- Locks a two-armed spring in its squeezed state while a trap is being set, then comes off one arm but stays on the other.
- The arms are 4.3 mm wire. Datum: the place where the lock holds. There the arms are 31.6 mm apart between centres when the trap is set.
- The lock may let them open to 38 mm at most.
- The arms converge toward the trap. They are 24 mm apart 26 mm further along, where the lock is taken off.
- On a sprung trap, the arms can be squeezed only to about 28 mm apart near the trap, and the lock must go on there.
- Load: 120 N, trying to part the arms.
- Worked with cold or gloved fingers, in the wet.
- 60,000 a year.

One piece of 3 mm wire does both jobs. At one end a loop closes round an arm with a 5.0 mm bore, so it slides but can't be lost. At the other end an open catch takes the second arm.

The catch turns 140° and runs on for 5.5 mm. That carries the wire past the arm's centre, yet leaves the mouth open enough to pass the arm when a sprung trap holds it out. The hook holds the arms 35 mm apart, so on a set trap it hangs slack and slides by hand to the narrow place, where it swings off.

The load line runs 4 mm from the shank: 120 × 4 / 2.65 = 181 MPa in bending. With 1.4 for the tight bend and 17 MPa of tension, that makes about 270 MPa, within the 355 MPa of S355. It is formed with the loop open, tumbled and zinc plated, then closed on the spring.

The model, in OpenSCAD:

```openscad
// Safety hook.

$fn = 96;

SPRING_WIRE = 4.3;
COIL_R = 19;
COIL_TURNS = 2.5;
COIL_PITCH = 4.9;
ARM_ROOT = [0, -COIL_R, COIL_TURNS * COIL_PITCH / 2];
ARM_LENGTH = 108;
ARM_TAPER = 0.46;
HOOK_WIRE = 3;
HOOK_R = 4;
LOOP_ANGLE = 207;
LOOP_TAIL = 8;
CATCH_ANGLE = 140;  // open enough to pass the arm while a sprung trap holds it out
CATCH_TAIL = 5.5;
HOOK_SLACK = 3;  // with 0.2 of play at each end, the arms open by 3.4 before the hook takes their load
HOOK_ON = 0.62;
eps = 0.01;

// A point on the upper arm, bowed by its load, at fraction t of its length;
// the lower one is the same, turned over.
function spring_arm(t) =
    let (
        root = norm(ARM_ROOT),
        bow = 2 * atan(root * (1 - ARM_TAPER) / ARM_LENGTH),
        r = ARM_LENGTH / sin(bow)
    )
    [r * sin(t * bow), 0, 0] + ARM_ROOT * (1 - r * (1 - cos(t * bow)) / root);

on_arm = spring_arm(HOOK_ON);
half = norm([on_arm.y, on_arm.z]) + (SPRING_WIRE + HOOK_WIRE) / 2 + 0.2 - HOOK_R;
catch_x = -half - HOOK_SLACK;

// Places children on the bend centred at x, by their angle from +x; y runs along the wire.
module on_bend(x, angle) {
    translate([x, 0, 0])
        rotate(angle)
            translate([HOOK_R, 0, 0])
                children();
}

module bend(x, start, angle) {
    translate([x, 0, 0])
        rotate(start)
            rotate_extrude(angle = angle)
                translate([HOOK_R, 0])
                    circle(d = HOOK_WIRE);
}

// Straight wire along +z, sunk by eps into the bend that it starts from.
module straight(length) {
    translate([0, 0, -eps])
        cylinder(d = HOOK_WIRE, h = length + eps);
}

// The closed loop is at +x, the open catch at -x; each bears on the outside of one arm.
module safety_hook() {
    union() {
        // catch
        on_bend(catch_x, 90 + CATCH_ANGLE)
            rotate([-90, 0, 0])
                straight(CATCH_TAIL);
        bend(catch_x, 90, CATCH_ANGLE);

        // shank
        on_bend(half, 90)
            rotate([-90, 0, 0])
                straight(half - catch_x + eps);

        // loop
        bend(half, 90 - LOOP_ANGLE, LOOP_ANGLE);
        on_bend(half, 90 - LOOP_ANGLE)
            rotate([90, 0, 0])
                straight(LOOP_TAIL);
    }
}

safety_hook();
```
